Helium leaves a motor housing through its aluminium cap, and a short connection must lead it up to a hose coupling. From the cap's top face: the port is 8.5 mm, in a 16 mm recess that holds an O-ring, with three M4 threads on a 28 mm circle, 9 mm deep. Directly above, a stainless adapter has a weld socket 12.75 mm wide, from 24 to 28 mm up. The adapter is welded on first, and it overhangs the screws, so these (M4 × 12, with 7 mm heads 4 mm high) have to slide in under it from the side. The coupling's end is 80 mm above the cap, and a hose may pull there with 50 N sideways. Pressure up to 24 bar; clean, dry gas. Yearly need: 600.

Since the adapter is stainless and is welded on, the stub is 304L too. I turn flange and tube as one piece from bar, which saves a second weld and its leak test.

The flange is 40 mm across and 6 thick. That puts 6 mm of each screw into the cap, and leaves 18 mm below the adapter for a screw 16 mm long over its head. It also covers the O-ring's recess completely.

The tube is 12.7 mm outside with the port's own 8.5 mm bore, and ends 28 mm up, on the floor of the socket. Near the flange it thickens to 15.5 mm and tapers back, because bending is greatest there; the screw heads still clear it by 2.7 mm. Just above the taper the hose's pull gives 50 N × 64.5 mm / 161 mm³ = 20 MPa. Pressure adds only about 5.

The part in CadQuery (millimetres):

```python
"""Return stub."""

import cadquery as cq

CLEAR = {3: 3.4, 4: 4.5, 5: 5.5, 6: 6.6}  # clearance holes by screw size
BREAK = 0.5  # edge chamfer
SOCKET = 4
CAP_Z = 133
CAP_T = 14
CAP_TOP = CAP_Z + CAP_T
RETURN_D = 40
RETURN_T = 6
RETURN_PCD = 28
LINE_D = 12.7
LINE_BORE = 8.5
HUB_D = 15.5
ADAPTER_Z = 171

end = ADAPTER_Z + SOCKET - CAP_TOP

flange = (
    cq.Workplane("XY")
    .circle(RETURN_D / 2)
    .extrude(RETURN_T)
    .faces(">Z")
    .edges()
    .chamfer(BREAK)
    .faces(">Z")
    .workplane()
    .polarArray(RETURN_PCD / 2, 90, 360, 3)
    .hole(CLEAR[4])
)

hub = (
    cq.Workplane("XZ")
    .polyline([
        (0, 0),
        (HUB_D / 2, 0),
        (HUB_D / 2, 12),
        (LINE_D / 2, 15.5),
        (LINE_D / 2, end),
        (0, end),
    ])
    .close()
    .revolve(360, (0, 0), (0, 1))
)

result = flange.union(hub).faces(">Z").workplane().hole(LINE_BORE)
```
